Two of these shafts sit in each robot's elbow gearbox, 800 a year in all. Each takes torque from a motor-driven wheel to a pinion, up to 5.5 N m. Along the shaft, measured from the inner face of the rear bearing: both bearings are 10 × 26 × 8 mm, at −8 to 0 and at 80 to 88 mm. The pinion has an 11 mm bore and fills 0 to 41 mm, with a 4 × 14 mm key at 26 mm. The wheel has an 11 mm bore, from 69 to 80 mm, with a 4 × 10 mm key. Both bores have 0.5 mm chamfers at their ends. Another gear, 99.4 mm across, turns 56 mm away between 53 and 65 mm. It is fitted from the rear after the shaft, so it must slide past; pinion and rear bearing go on last, in place. The wheel can be fitted at the bench. Nothing may rattle on the shaft.

The passing gear decides the shape. Its tips come within 56 − 49.7 = 6.3 mm of the shaft's centre line, so no step behind it may be thicker than that. The collar between pinion and wheel is 12 mm across as far as 67 mm, and clears it by 0.3 mm. A pinion cut on the shaft would block the way.

The collar's ends are the shoulders for pinion and wheel. At 12 mm across they would stand only (12 − 11) / 2 = 0.5 mm high, and the 0.5 mm chamfers of the bores would take up all of that. At the wheel there is room for more: from 67 to 69 mm, 2 mm beyond the passing gear, the collar is 15 mm across. Less its own 0.5 mm chamfer, that gives the wheel a face (14 − 12) / 2 = 1 mm wide.

The pinion's end of the collar can't grow, because the gear must pass it. So the pinion's designer is asked to shrink the chamfer that faces the collar to 0.2 mm, which leaves a ring 0.3 mm wide. That must be done before any are made: with its 0.5 mm chamfer the pinion has no face to bear on. An undercut, 1 mm wide and 0.2 mm deep, in the corner of the pinion's seat sees to it that no radius there holds the pinion off.

The two 11 mm seats differ. The wheel's is 11.012 mm, for a shrink fit. The pinion's is 10.975 mm, so that it slides on in the gearbox and is set in retaining compound.

The shaft is turned from heat-treated 42CrMo4 and ground on its seats. Where the keyseats leave 8.5 mm, 5.5 N m twists it with about 16 × 5,500 / (π × 8.5³) = 46 MPa.

The model, in build123d:

```python
"""Side layshaft."""

import math
from collections import namedtuple
from build123d import *

Pocket = namedtuple("Pocket", "name circles top floor fit cored island", defaults=(False, 0, 0))
Round = namedtuple("Round", "start outside inside fits cones flares", defaults=((), (), (0, 0), (0, 0)))
Key = namedtuple("Key", "width length in_shaft in_hub")
LEAD = 0.5  # lead-in chamfer
K6 = 0.01
TIGHT = {11: 11.012, 16: 16.02, 20: 20.03, 24: 24.02, 25: 25.015, 34: 34.03, 35: 35.03}  # the seat for a steel hub of that bore, which goes on at 150 C
BOND = 0.025  # off the seat of a hub that is set in retaining compound
P9 = 0.02  # off the width of a keyseat
PITCH = {3: 0.5, 4: 0.7, 5: 0.8, 6: 1, 8: 1.25, 10: 1.5, 12: 1.75, 16: 2, 27: 2}
WRIST_KEY = Key(4, 10, 2.5, 1.8)
LONG_KEY = Key(4, 14, 2.5, 1.8)
LAY_FLOAT = 1
WHEEL_LEVELS = {4: (53, 65), 5: (28, 40), 6: (13, 24)}
GEARBOX_IN = 80


def polar(r, angle, about=(0, 0)):
    return (about[0] + r * math.cos(math.radians(angle)), about[1] + r * math.sin(math.radians(angle)))


def slope(angle):
    return math.tan(math.radians(angle))


def belt_arcs(circles):
    """A line drawn taut round circles (x, y, r), anticlockwise: each circle with the angles where it meets and leaves it."""
    leave = [math.degrees(math.atan2(b[1] - a[1], b[0] - a[0]) - math.acos((a[2] - b[2]) / math.dist(a[:2], b[:2]))) for a, b in zip(circles, circles[1:] + circles[:1])]
    return [(c, leave[k - 1], leave[k - 1] + (leave[k] - leave[k - 1]) % 360) for k, c in enumerate(circles)]


def belt(circles):
    with BuildSketch() as sketch:
        if len(circles) == 1:
            with Locations(circles[0][:2]):
                Circle(circles[0][2])
        else:
            arcs = [[polar(c[2], a, c) for a in (meet, (meet + leave) / 2, leave)] for c, meet, leave in belt_arcs(circles)]
            with BuildLine():
                for k, arc in enumerate(arcs):
                    Line(arcs[k - 1][2], arc[0])
                    ThreePointArc(*arc)
            make_face()
    return sketch.sketch


def rounded(corners):
    """A polygon of (x, y, corner radius)."""
    with BuildSketch() as sketch:
        Polygon(*[c[:2] for c in corners], align=None)
        for x, y, *r in corners:
            if r and r[0]:
                fillet(sketch.vertices().sort_by_distance((x, y, 0))[0], r[0])
    return sketch.sketch


def prism(plane, outline, z0, z1, taper=0, edge=0):
    """An outline (a sketch, or circles for a belt) extruded from level z0 to z1, drafted and rounded toward z1."""
    with BuildPart() as block:
        extrude(belt(outline) if isinstance(outline, list) else outline, amount=abs(z1 - z0), dir=(0, 0, 1), taper=taper)
        if edge:
            fillet(block.faces().sort_by(Axis.Z)[-1].edges(), edge)
    solid = block.solid() if z1 > z0 else block.solid().mirror(Plane.XY)
    return plane.offset(z0).location * solid


def spun(corners, plane=Plane.XY):
    """A section of (radius, level, corner radius) revolved about the plane's z."""
    with BuildPart() as body:
        revolve(Plane.XZ * rounded(corners), Axis.Z)
    return plane.location * body.solid()


def rod(d, z0, z1, at=(0, 0), plane=Plane.XY):
    return plane.location * Solid.make_cylinder(d / 2, abs(z1 - z0), Plane((*at, min(z0, z1))))


def tap_drill(d):
    return round(d - PITCH[d] + 0.01, 1)


def drilled_depth(hole):
    """A blind hole is drilled deeper than it is tapped or reamed."""
    return hole.depth + (0 if hole.through or hole.kind == "drill" else 2 * PITCH[hole.d] if hole.kind == "tap" else 1)


def hole_shape(hole):
    r, deep = hole.d / 2, drilled_depth(hole)
    if deep == hole.depth:
        return rod(hole.d, 0, -deep)
    core = tap_drill(hole.d) / 2 if hole.kind == "tap" else r - 0.1
    return spun([(0, 0), (r, 0), (r, -hole.depth), (core, -hole.depth), (core, -deep), (0, -deep - core * slope(20))])


def pocket_shape(p):
    if p.fit and not p.island and len(p.circles) == 1:
        x, y, r = p.circles[0]
        return Pos(x, y) * spun([(0, p.top), (r + LEAD, p.top), (r, p.top - LEAD), (r, p.floor), (0, p.floor)])
    room = prism(Plane.XY, p.circles, p.floor, p.top)
    return room.cut(rod(p.island, p.floor, p.top, p.circles[0][:2])) if p.island else room


def machine(sides):
    """Takes the faces, bores and holes of each side off the part that is being built."""
    for plane, features in sides.values():
        for f in features:
            if isinstance(f, Pocket):
                add(plane.location * pocket_shape(f), mode=Mode.SUBTRACT, clean=False)
            else:
                hole = hole_shape(f)
                add([plane.location * Pos(x, y, f.top) * hole for x, y in f.spots], mode=Mode.SUBTRACT, clean=False)


def jig_drill(holes):
    for h in holes:
        place = Plane(h.at, z_dir=-Vector(h.along)).location
        add(place * hole_shape(h), mode=Mode.SUBTRACT, clean=False)
        if h.sink:
            add(place * spun([(0, 0), (h.sink / 2, 0), (0, -h.sink / 2)]), mode=Mode.SUBTRACT, clean=False)


def stepped(start, steps, cones, inside=False):
    """The (radius, level) corners along steps of (diameter, up to), with a lead-in on each standing edge, and cones of 25 degrees at the ends."""
    way, corners = (-1 if inside else 1), []
    for k, (d, end) in enumerate(steps):
        r = d / 2
        before = way * (d - steps[k - 1][0]) / 2 if k else 1
        after = way * (d - steps[k + 1][0]) / 2 if k + 1 < len(steps) else 1
        first, last = (LEAD * (d > 0 and rise > 0.8) for rise in (before, after))
        corners += [(r - way * first, start), (r, start + first)] if first else [(r, start)]
        corners += [(r, end - last), (r - way * last, end)] if last else [(r, end)]
        start = end
    for edge, behind, length in ((0, 1, cones[0]), (-1, -2, -cones[1])):
        if length:
            r, z = corners[behind][0], corners[edge][1]
            corners[edge], corners[behind] = (r - way * abs(length) * slope(25), z), (r, z + length)
    return corners


def outside_of(piece):
    return stepped(piece.start, piece.outside, piece.cones)


def inside_of(piece):
    return stepped(piece.start, piece.inside or [(0, piece.outside[-1][1])], piece.flares, inside=True)


def turned(piece):
    """Revolves a turned piece's section into the part that is being built."""
    revolve(Plane.XZ * rounded(outside_of(piece) + inside_of(piece)[::-1]), Axis.Z)


def keyseats(*seats):
    """The side on which the keyseats (key, shaft diameter, middle) of a shaft along z are milled."""
    slots = [Pocket("keyseat", [(z + way * (key.length - key.width) / 2, 0, (key.width - P9) / 2) for way in (-1, 1)], d / 2 + 0.5, d / 2 - key.in_shaft, fit=True) for key, d, z in seats]
    return {"keyseats": (KEY_SIDE, slots)}


KEY_SIDE = Plane((0, 0, 0), (0, 0, 1), (1, 0, 0))
LAY_WHEEL_LEVELS = (69, 77)
LAY_KEY, PINION_KEY = (WRIST_KEY, 11, (LAY_WHEEL_LEVELS[0] + GEARBOX_IN) / 2), (LONG_KEY, 11, 26)
PINION_FACE = {axis: (z0 - LAY_FLOAT, z1 + LAY_FLOAT) for axis, (z0, z1) in WHEEL_LEVELS.items()}
PINION_SHOULDER = PINION_FACE[5][1]
LAY_END = [(12, LAY_WHEEL_LEVELS[0] - 2), (15, LAY_WHEEL_LEVELS[0]), (TIGHT[11], GEARBOX_IN), (10 + K6, GEARBOX_IN + 8)]  # beyond the passing gear the collar thickens, to give the wheel a face
UNDERCUT_W, UNDERCUT_DEEP = 1, 0.2  # in the corner between the pinion's seat and the collar; the pinion's chamfer there must shrink to 0.2
SIDE_LAYSHAFT = Round(-8, [(10 + K6, 0), (11 - BOND, PINION_SHOULDER - UNDERCUT_W), (11 - BOND - 2 * UNDERCUT_DEEP, PINION_SHOULDER), *LAY_END], fits=(10 + K6, 11 - BOND, TIGHT[11]))
piece = SIDE_LAYSHAFT
sides = keyseats(PINION_KEY, LAY_KEY)
jig = ()

with BuildPart() as part:
    turned(piece)
    machine(sides or {})
    jig_drill(jig)

result = part.part
```
